Rear housing of a drone's camera head, 100 a year, IP54, as light as possible. Origin: where tilt and roll axes cross; x across, y back, z up.

At x −45 the tilt motor's 42 mm bell joins it: four M2.5 threads on a 26 mm circle, 13.5 × 1.5 mm pilot. At x +45, a 42 mm idler hub has the same pilot and four 2.2 mm tapping screws on a 35 mm circle, straight ahead of, behind, above and below the axis; the hub carries the tilt stops, so its angle counts.

At y −37 a front cover closes it, 102 × 100 mm with 9 mm corners, on 3.2 mm wide foam; M2.5 inserts at (x, z) ±43, 37 and −5, −41. The camera plate screws on at y −32.5: ±22, 42; −26, −42; 6, −42. A video board sits at y 43: −19, −19 and 19, 19.

A 76 × 74 mm heat sink seals at y 52: screws ±32.5, ±33; pedestals 22 × 22 at 0, 0 and 25 × 5 at 21.5, 25.5.

The yoke leaves 106 mm of width and a 72 mm turning radius.

Many bosses face different ways inside one closed box, and only 100 are needed a year. PA12 powder printing makes that in one piece, mouth up, and paint finishes it.

The walls are 1.5 mm to keep the head light. At the mouth they thicken to a 3.5 mm rim for the foam. The back edges are rounded by 12 mm, so the corners turn within about 67 mm.

Each side has a 44 mm round recess that takes the bell or the hub, with a 2 mm floor to screw against. The tilt motor's screws go in from inside, so four 5.4 mm holes in the opposite recess let screws and driver through. The idler hub covers them afterwards.

The back has a flat pad for the heat sink and two openings 0.4 mm larger than its pedestals. Bosses for camera plate, video board and sink have 1.7 mm pilots for tapping screws. The front cover, which is opened for service, gets 3.5 mm holes for metal inserts.

The part in CadQuery (millimetres):

```python
"""Head shell."""

import math
import cadquery as cq

CLEAR = {2: 2.4, 2.2: 2.6, 2.5: 2.9, 2.9: 3.4, 3: 3.4, 4: 4.3}  # clearance holes
TAPPING_PILOT = {2.2: 1.7, 2.9: 2.3}
TILT_X = 45
DRIVE_D = 42
DRIVE_PCD = 26
SHAFT_HEAD = 13.5
IDLER_SCREW_R = 17.5
HEAD_W, HEAD_L, HEAD_H, HEAD_EDGE, HEAD_BACK_R, HEAD_WALL = 102, 104, 100, 9, 12, 1.5
SPLIT_Y = -37
BEZEL_SCREWS = [(-43, 37), (43, 37), (-5, -41)]
CHASSIS_Y = -32.5
CHASSIS_SCREWS = [(-22, 42), (22, 42), (-26, -42), (6, -42)]
VIDEO_Y, VIDEO_HOLES = 43, 38
HEAD_SINK = (76, 74, 1.5)
FIN_PITCH = 6.5
FINS = 12
SINK_SCREW_Z = 33
CHIP = (22, 22, 2.5)
HEAT_BAR = (25, 5)
HEAT_BAR_AT = (21.5, 25.5)


def polar(r, *angles):
    return [(r * math.cos(math.radians(a)), r * math.sin(math.radians(a))) for a in angles]


def grid(dx, dy, x=0, y=0):
    return [(x + i * dx / 2, y + j * dy / 2) for j in (-1, 1) for i in (-1, 1)]


DRIVE_SCREWS = polar(DRIVE_PCD / 2, 45, 135, 225, 315)
IDLER_SCREWS = polar(IDLER_SCREW_R, 0, 90, 180, 270)
SINK_SCREWS = grid((FINS - 2) * FIN_PITCH, 2 * SINK_SCREW_Z)
VIDEO_SCREWS = grid(VIDEO_HOLES, VIDEO_HOLES)[::3]
PEDESTALS = [(CHIP[:2], (0, 0)), (HEAT_BAR, HEAT_BAR_AT)]
FRONT = cq.Plane.named("XZ")


def rounds(d, z0, z1, points=((0, 0),), plane=FRONT):
    """Bosses or holes from z0 to z1."""
    return cq.Workplane(plane).workplane(offset=z0).pushPoints(points).circle(d / 2).extrude(z1 - z0)


def rectangle(w, h, r=0):
    sketch = cq.Sketch().rect(w, h)
    return sketch.vertices().fillet(r).reset() if r else sketch


def blocks(w, h, z0, z1, points=((0, 0),), r=0):
    """Pads or pockets from z0 to z1, with corners of radius r."""
    return (
        cq.Workplane(FRONT)
        .workplane(offset=z0)
        .pushPoints(points)
        .placeSketch(rectangle(w, h, r))
        .extrude(z1 - z0)
    )


def head_section(y, inset):
    section = rectangle(HEAD_W - 2 * inset, HEAD_H - 2 * inset, max(HEAD_EDGE - inset, 4))
    return section.moved(cq.Location((0, 0, -y)))


def head_body(wall):
    back = HEAD_L / 2 - HEAD_BACK_R
    front = SPLIT_Y + 2 * wall
    rows = [
        (back + (HEAD_BACK_R - wall) * v, wall + (1 - u) * (HEAD_BACK_R - wall))
        for u, v in polar(1, 0, 27, 54, 81)
    ]
    dome = cq.Solid.makeLoft([head_section(y, inset).wires().val().moved(FRONT.location) for y, inset in rows])
    return cq.Workplane(FRONT).placeSketch(head_section(front, wall)).extrude(front - back).union(dome)


sides = [cq.Plane((s * TILT_X, 0, 0), (0, 1, 0), (s, 0, 0)) for s in (-1, 1)]

room = head_body(HEAD_WALL).union(
    cq.Workplane(FRONT).placeSketch(head_section(SPLIT_Y, 3.5)).extrude(-(2 * HEAD_WALL + 1))
)
for side in sides:
    room = room.cut(rounds(DRIVE_D + 5, -2, 8, plane=side))
room = room.cut(rounds(5.5, -4, 0, IDLER_SCREWS, sides[1]))
for x, z in BEZEL_SCREWS:
    w, h, centre = (8, 5, (x * 1.1, z)) if z > 0 else (5, 8, (x, z - 5))
    room = room.cut(rounds(7, -SPLIT_Y - 12, -SPLIT_Y, [(x, z)]))
    room = room.cut(blocks(w, h, -SPLIT_Y - 12, -SPLIT_Y, [centre]))
room = (
    room.cut(
        blocks(6, 11, -CHASSIS_Y - 8, -CHASSIS_Y, [(x, z + math.copysign(2.5, z)) for x, z in CHASSIS_SCREWS], 2.5)
    )
    .cut(rounds(5.5, -HEAD_L / 2, -VIDEO_Y, VIDEO_SCREWS))
    .cut(rounds(5.5, -HEAD_L / 2, 6.5 - HEAD_L / 2, SINK_SCREWS))
)

shell = (
    head_body(0)
    .union(blocks(HEAD_SINK[0], HEAD_SINK[1], -HEAD_L / 2, 1 - HEAD_L / 2, r=1.5))
    .cut(room)
)
for (w, h), centre in PEDESTALS:
    shell = shell.cut(blocks(w + 0.4, h + 0.4, -HEAD_L / 2, 2 - HEAD_L / 2, [centre], 1))
shell = shell.cut(rounds(TAPPING_PILOT[2.2], -HEAD_L / 2, 5.5 - HEAD_L / 2, SINK_SCREWS))
for side in sides:
    shell = shell.cut(rounds(DRIVE_D + 2, 0, 8, plane=side))
    shell = shell.cut(rounds(SHAFT_HEAD + 0.2, -3, 0, plane=side))
shell = (
    shell.cut(rounds(CLEAR[2.5], -3, 0, DRIVE_SCREWS, sides[0]))
    .cut(rounds(5.4, -3, 0, DRIVE_SCREWS, sides[1]))  # for the screws opposite and their driver
    .cut(rounds(TAPPING_PILOT[2.2], -4, 0, IDLER_SCREWS, sides[1]))
    .cut(rounds(3.5, -SPLIT_Y - 8, -SPLIT_Y, BEZEL_SCREWS))
    .cut(rounds(TAPPING_PILOT[2.2], -CHASSIS_Y - 7, -CHASSIS_Y, CHASSIS_SCREWS))
    .cut(rounds(TAPPING_PILOT[2.2], -VIDEO_Y - 6, -VIDEO_Y, VIDEO_SCREWS))
)

result = shell
```
